- Link between a steering servo's horn and a wheel's steering arm on a small robot car.
- Ball centres with the wheels straight, from the horn's ball: 51.5 mm to the right, 6.75 mm back and 14.75 mm down.
- A bought ball end sits at each end. Its nylon shank ends 18 mm from the ball's centre and has an M3 hole 10 mm deep, which locks on the thread.
- Force: up to 25 N in normal use, at full lock; 120 N, push or pull, when the servo stalls at full lock.
- The length must be adjustable at assembly, to set the wheels straight.
- Dry rooms, 1,500 a year.

The balls are √(51.5² + 6.75² + 14.75²) = 54 mm apart. What's missing between the two ball ends is a straight M3 rod, so I cut 3 mm mild steel wire to length and thread both ends.

It is 34 mm long. Each end then sits 8 mm deep in its shank, and 2 mm of the hole stays free. Turning a ball end moves it 0.5 mm a turn, so the link can be shortened by up to 4 mm. The threads are 10 mm long and still engage when the rod is screwed fully home.

Buckling isn't close. With the thread's 2.39 mm core over the whole 54 mm, the rod would hold π² x 210,000 x 1.6 / 54², or about 1,100 N, against 120 N. The ends have 0.3 mm chamfers to start them in the nylon.

CAD program (CadQuery, mm):

```python
"""Drag rod."""

import cadquery as cq

EDGE = 0.3  # chamfer on turned ends
TYRE_D = 65
AXLE_Z = TYRE_D / 2
WHEELBASE = 140
KINGPIN_X = 48.5
SHEET = 2
BASE_Z = 18
BASE_TOP = BASE_Z + SHEET
ARM_EYE = (-7, -30)
ARM_T = 3
SERVO_W = 20
SERVO_X, SERVO_Y, SERVO_Z = -10, 128, BASE_TOP + SHEET + SERVO_W / 2
SPLINE_END = 5
HORN_R = 20
HORN_T = 3
BALL_H = 6.5
BALL_END_L = 18
ROD_GRIP = 8
EYE_X, EYE_Y = KINGPIN_X + ARM_EYE[0], WHEELBASE + ARM_EYE[1]
HORN_Y = SERVO_Y - SPLINE_END
DRAG_FROM = cq.Vector(SERVO_X, HORN_Y - HORN_T - BALL_H / 2, SERVO_Z + HORN_R)
DRAG_TO = cq.Vector(EYE_X, EYE_Y, AXLE_Z + (ARM_T + BALL_H) / 2)
ROD_START = BALL_END_L - ROD_GRIP
DRAG_ROD_L = round((DRAG_TO - DRAG_FROM).Length - 2 * ROD_START)
length = DRAG_ROD_L

rod = cq.Workplane("XY").circle(3 / 2).extrude(length).edges("%CIRCLE").chamfer(EDGE)

result = rod
```
